A field robot carries its battery and electronics in a shallow box, and this part closes the box's underside and both ends against rain and mud. From the centre of the back plate's inner face, with X along, Y up and Z outward, the 3 mm aluminium back spans X ±514 and Y ±190 with 70 mm radii at its lower corners; its top flange is 1,021.6 mm long with its upper face at Y 190, and a body panel closes the front at Z 57. Water leaves through a bought drain that snaps into a 12 mm hole at X −295 in the lowest surface; the contents hang on the back plate, so they put no load here, and 80 are needed a year.

The outline is given by the back plate, so the question is how many pieces follow it. One strip, 57 mm wide, does it without a joint across the low corners. It has an 888 mm flat floor, two bends of 70 mm outside radius, and ends that rise to Y 190. The ends stand 0.2 mm clear of the top flange on each side, which lets the band slip on for welding.

I use 5052-H32, 3 mm thick like the back, so both edges of the weld heat alike. It is laser cut and rolled, which needs no tool of its own, and powder coated with the welded box. The drain hole sits halfway across the floor, clear of the weld and of the front sealing edge.

The model, in OpenSCAD:

```openscad
// Box band.
// The floor and the ends of a battery box, welded to its back. Z = 0 is the back plate's outer face, 3 mm behind the brief's datum.

$fn = 360;

SILL = 560;
TUBE_DEEP = 60;
BOX_X = 514;
BOX_FOOT = 180;
BOX_R = 70;
BOX_SHEET = 3;
BOX_Z = (BOX_FOOT + SILL) / 2;
DRAIN_D = 12;
PLATE_X = -295;

t = BOX_SHEET;
half = SILL - BOX_Z;
width = TUBE_DEEP - BOX_SHEET;
eps = 0.1;

// The box's outline, with its two lower corners round and its top square.
module outline(inset = 0, over = 0) {
    hull() {
        for (side = [-1, 1])
            translate([side * (BOX_X - BOX_R), BOX_R - half])
                circle(BOX_R - inset);
        translate([inset - BOX_X, BOX_R - half])
            square([2 * (BOX_X - inset), 2 * half - BOX_R + over]);
    }
}

module box_band() {
    difference() {
        translate([0, 0, t])
            linear_extrude(width)
                difference() {
                    outline();
                    outline(inset = t, over = eps);
                }
        // drain, through the floor
        translate([PLATE_X, -half - eps, t + width / 2])
            rotate([-90, 0, 0])
                cylinder(d = DRAIN_D, h = t + 2 * eps);
    }
}

box_band();
```
